This part joins the pull rod of a spring balancer to a pin on a handling arm. Distances are from the pin's centre.

- Pin side: a bronze bush, 40 mm bore, 46 mm outside and 40 mm long, is pressed into the part and turns on the pin.
- Fork: the pin is held in a fork with 46 mm between its cheeks. The cheeks are rounded to 56 mm radius about the pin, and the fork's floor is 57 mm away.
- Rod side: the rod is 40 mm in diameter. Its end face lies 95 mm from the pin and has an M24 thread, 46 mm deep.
- Load: always a pull, between 14.5 and 24 kN, while the part swings through about 140° in the fork.
- Quantity: 150 a year.

The load never reverses but changes with every swing, so I want a tough steel and no weld: 42CrMo4, turned in one piece with its M24 stud.

The head is a 78 mm ball, milled flat on two sides to 40 mm. That leaves 3 mm to each cheek of the fork and matches the bush's length. Bush pressure is 24,000 / (40 × 40) = 15 MPa. Beside the bush 1,140 mm² of steel remains, which carries 21 MPa.

The neck is 56 mm across, too wide for the fork, so the flats run back to 70 mm from the pin, 14 mm past the cheeks' radius. Its end gives a broad shoulder that seats on the rod's face.

A 6 mm undercut behind the 40 mm stud lets that shoulder close fully. At 19.6 mm diameter it is the weakest section: 24,000 / 302 = 79 MPa.

The model, in FreeCAD:

```python
"""Rod eye."""

import FreeCAD as App
import Part
from FreeCAD import Vector

LEAD_IN = 0.8

EYE_D, EYE_NECK_D, EYE_WIDTH, EYE_SHANK, EYE_STUD, EYE_BUSH = 78, 56, 40, 95, 40, (40, 46, 40)

X, Y = Vector(1, 0, 0), Vector(0, 1, 0)


def rod_eye_blank():
    end = -EYE_SHANK - EYE_STUD
    # stud with a lead-in, and the groove behind it
    tip = Part.makeCone(24 / 2 - LEAD_IN, 24 / 2, LEAD_IN, Vector(end, 0, 0), X)
    stud = Part.makeCylinder(24 / 2, EYE_STUD - 6 - LEAD_IN, Vector(end + LEAD_IN, 0, 0), X)
    groove = Part.makeCylinder(19.6 / 2, 6, Vector(-EYE_SHANK - 6, 0, 0), X)
    # neck, which runs into the ball
    shoulder = Part.makeCone(EYE_NECK_D / 2 - LEAD_IN, EYE_NECK_D / 2, LEAD_IN, Vector(-EYE_SHANK, 0, 0), X)
    neck = Part.makeCylinder(EYE_NECK_D / 2, EYE_SHANK - LEAD_IN, Vector(-EYE_SHANK + LEAD_IN, 0, 0), X)
    ball = Part.makeSphere(EYE_D / 2, Vector(0, 0, 0), Y)
    return tip.multiFuse([stud, groove, shoulder, neck, ball]).removeSplitter()


eye = rod_eye_blank()

# flats on both sides of the eye
width, height = 124, EYE_D + 10
for y in (EYE_WIDTH / 2, -EYE_WIDTH / 2 - EYE_D / 2):
    eye = eye.cut(Part.makeBox(width, EYE_D / 2, height, Vector(-8 - width / 2, y, -height / 2)))

# seat of the bush, with a lead-in on the +Y side
seat = Part.makeCylinder(EYE_BUSH[1] / 2, EYE_WIDTH + 1 - LEAD_IN, Vector(0, -EYE_WIDTH / 2 - 1, 0), Y)
lead = Part.makeCone(EYE_BUSH[1] / 2, EYE_BUSH[1] / 2 + LEAD_IN, LEAD_IN, Vector(0, EYE_WIDTH / 2 - LEAD_IN, 0), Y)
eye = eye.cut(seat.fuse(lead))

result = eye.removeSplitter()
Part.show(result)
```
